Requirements for the piece that holds the electronics beside each engine of a drone. It stands upright, with the engine on one side and the aircraft's body on the other.

Datum: its middle; x across, y up, mm.
- Two hangers from the engine's plate: M4 at (±57, 20).
- The engine's shroud has two loose lower ends to be steadied: M3 at (±107, 19) and (±107, -17).
- Body side: a motor controller, 240 g, 54 wide and 66 high, its middle at (0, 3), with M3 at (±33, 3).
- Engine side: a circuit board on M3 standoffs at (±31.5, ±17), under a sealed box of 96 × 54 that is screwed on from behind with M3 at (±43, ±22). The face under the box must seal.
- In all about 0.4 kg, with two-stroke vibration, oil mist and rain.
- 100 a year.

All the neighbours meet one plane, so a flat plate does it, with no bends. I cut it by laser from 2 mm 5052, which stands the rain bare.

It is 228 mm wide, because the shroud's screws stand at ±107 and need 7 mm of edge, and 54 mm high, the same as the box, so that the box seals on it all round.

The controller's and the standoffs' holes are 4.2 mm, for M3 clinch nuts and pressed standoffs. These stay in the plate, so the controller can be changed without opening the box. Their holes lie inside the sealed area, so the screws go in with threadlocker to fill the threads. The box's and shroud's screws pass plain 3.4 mm holes, the hangers' 4.5 mm.

A window of 46 × 25 mm on each side, between box and shroud screws, takes out 6 g. The heavy pieces sit between the two hangers, so the plate's long ends carry only the shroud.

CAD program (CadQuery, mm):

```python
"""Bracket. Carries the motor controller outside and the module's board inside; it hangs from the engine plate, and steadies the shroud's lobes."""

import cadquery as cq

CLEARANCE = {3: 3.4, 4: 4.5, 5: 5.5, 6: 6.6}
CLINCH = {3: (4.2, 6.3, 1.5), 4: (5.4, 7.9, 2), 5: (6.4, 8.7, 2)}  # shank, body and height of self-clinching nuts
SHEET = 2
POSTS_AT = [(x, y) for x in (-57, 57) for y in (-57, 57)]
BRACKET = (228, 54)
BRACKET_LEVEL = -177
BRACKET_WINDOW = (80, 46, 25)
BRACKET_SCREWS_AT = [(y, z) for y in (-107, 107) for z in (-17, 19)]
CONTROLLER_RISE = 3
CONTROLLER_PITCH = 66
MODULE_BOARD_HOLES = [(x, y) for x in (-31.5, 31.5) for y in (-17, 17)]
BOX_SCREWS_AT = [(x, y) for x in (-43, 43) for y in (-22, 22)]
HANGER_SCREW = -157

CONTROLLER_HOLES = [(s * CONTROLLER_PITCH / 2, CONTROLLER_RISE) for s in (-1, 1)]
HANGERS = [(x, y) for x, y in POSTS_AT if x < 0]

at, width, height = BRACKET_WINDOW
windows = (
    cq.Workplane("XY")
    .pushPoints([(-at, 0), (at, 0)])
    .rect(width, height)
    .extrude(SHEET)
    .edges("|Z")
    .fillet(3)
)
bracket = (
    cq.Workplane("XY")
    .rect(*BRACKET)
    .extrude(SHEET)
    .edges("|Z")
    .fillet(8)
    .cut(windows)
    .faces(">Z")
    .workplane(origin=(0, 0, SHEET))
    .pushPoints(BRACKET_SCREWS_AT + BOX_SCREWS_AT)
    .hole(CLEARANCE[3])
    .pushPoints([(y, HANGER_SCREW - BRACKET_LEVEL) for _, y in HANGERS])
    .hole(CLEARANCE[4])
    .pushPoints(CONTROLLER_HOLES + MODULE_BOARD_HOLES)
    .hole(CLINCH[3][0])
)

result = bracket
```
